This shaft takes torque from a mitre gear in a robot's hand and passes it to the tool flange. Positions are distances forward of the tilt axis.

- The mitre gear has a 28 mm bore (27.96 mm as ground) and a hub from 21 to 41 mm. It is set by a 0.5 mm shim in front, and it must come off for shimming.
- A cylindrical roller bearing, 40 mm bore, sits at 41.5 to 59.5 mm and takes the tooth force.
- A crossed roller bearing, 70 mm bore, sits at 95 to 108 mm and carries the tool.
- The tool flange reaches into that bearing as far as 104 mm and has to clamp its inner ring. Its six M8 screws stand on a 44 mm circle.
- Peak torque 300 Nm, in both directions.
- Runs in oil.
- 1,200 a year.

At 14 mm radius, 300 Nm is 21 kN. One key would carry that badly, so two opposite 8 mm keys share it with a 0.04 mm press fit, and the gear can still be drawn off. The keyways leave 20 mm between their floors. Even with the full torque there the shear is 190 MPa, which calls for hardened 42CrMo4.

The diameters then climb from the gear end: 28, 40 and 50 mm, then a cone to 78 mm. Gear and roller bearing go on from the rear, and the crossed roller bearing comes from the front against the 78 mm collar.

The front journal ends at 103.8 mm, 0.2 mm short of the flange, so the screws clamp the bearing's ring and not the shaft's end. Six M8 threads, 15.5 mm deep, take the flange. The shaft is turned and tapped, its keyways are milled, and after hardening the seats are ground.

The part in CadQuery (millimetres):

```python
"""Output shaft."""

import cadquery as cq

LEAD_IN = 0.5
BEARING_FIT = 0.016
SHIM = 0.5
PITCH = {3: 0.5, 4: 0.7, 5: 0.8, 6: 1, 8: 1.25, 10: 1.5, 12: 1.75, 16: 2, 20: 2.5}
NIP = 0.2
MITRE_HUB = (21, 41)
KEYED_R = 14
KEY_W = 8
KEY_FLOOR = 10
MITRE_KEY = (32, 18)
RB7013 = (70, 100, 13)
NUP208 = (40, 80, 18)


def journal(bearing):
    """Radius of the shaft that takes a bearing."""
    return (bearing[0] + BEARING_FIT / (1 if bearing[0] > 35 else 2)) / 2


GEAR_SHOULDER = MITRE_HUB[1] + SHIM
HUB_BOLTS = (44, 6)
OUTPUT_END = 104 - NIP  # short of the flange, which so clamps the bearing's inner ring
BEARING_END = GEAR_SHOULDER + NUP208[2]
OUTPUT_SHAFT = [
    (0, MITRE_HUB[0]),
    (KEYED_R - LEAD_IN, MITRE_HUB[0]),
    (KEYED_R, MITRE_HUB[0] + LEAD_IN),
    (KEYED_R, GEAR_SHOULDER),
    (journal(NUP208) - LEAD_IN, GEAR_SHOULDER),
    (journal(NUP208), GEAR_SHOULDER + LEAD_IN),
    (journal(NUP208), BEARING_END),
    (25 - LEAD_IN, BEARING_END),
    (25, BEARING_END + LEAD_IN),
    (25, 78),
    (39, 84),
    (39, 95 - LEAD_IN),
    (39 - LEAD_IN, 95),
    (journal(RB7013), 95),
    (journal(RB7013), OUTPUT_END - LEAD_IN),
    (journal(RB7013) - LEAD_IN, OUTPUT_END),
    (0, OUTPUT_END),
]
TAP_D, TAP_DEPTH = 8, 15.5


def tap_bit(d, depth):
    """The tapped hole with its deeper, pointed tapping drill, its mouth at the origin."""
    drill = round((d - PITCH[d]) * 20) / 20
    drill_depth = depth + 2 * PITCH[d]
    return (
        cq.Workplane("XZ")
        .polyline([
            (0, 0.2),
            (d / 2, 0.2),
            (d / 2, -depth),
            (drill / 2, -depth),
            (drill / 2, -drill_depth),
            (0, -drill_depth - 0.18 * drill),
        ])
        .close()
        .revolve(360, (0, 0), (0, 1))
        .val()
    )


shaft = cq.Workplane("XZ").polyline(OUTPUT_SHAFT).close().revolve(360, (0, 0), (0, 1))

bit = tap_bit(TAP_D, TAP_DEPTH)
taps = (
    cq.Workplane("XY", origin=(0, 0, OUTPUT_END))
    .polarArray(HUB_BOLTS[0] / 2, 180 / HUB_BOLTS[1], 360, HUB_BOLTS[1])
    .eachpoint(lambda loc: bit.moved(loc), useLocalCoordinates=True)
)

middle, length = MITRE_KEY
keyway = (
    cq.Workplane("YZ", origin=(KEY_FLOOR, 0, 0))
    .center(0, middle)
    .slot2D(length, KEY_W, 90)
    .extrude(KEY_W)
)

result = shaft.cut(taps).cut(keyway).cut(keyway.mirror("YZ"))
```
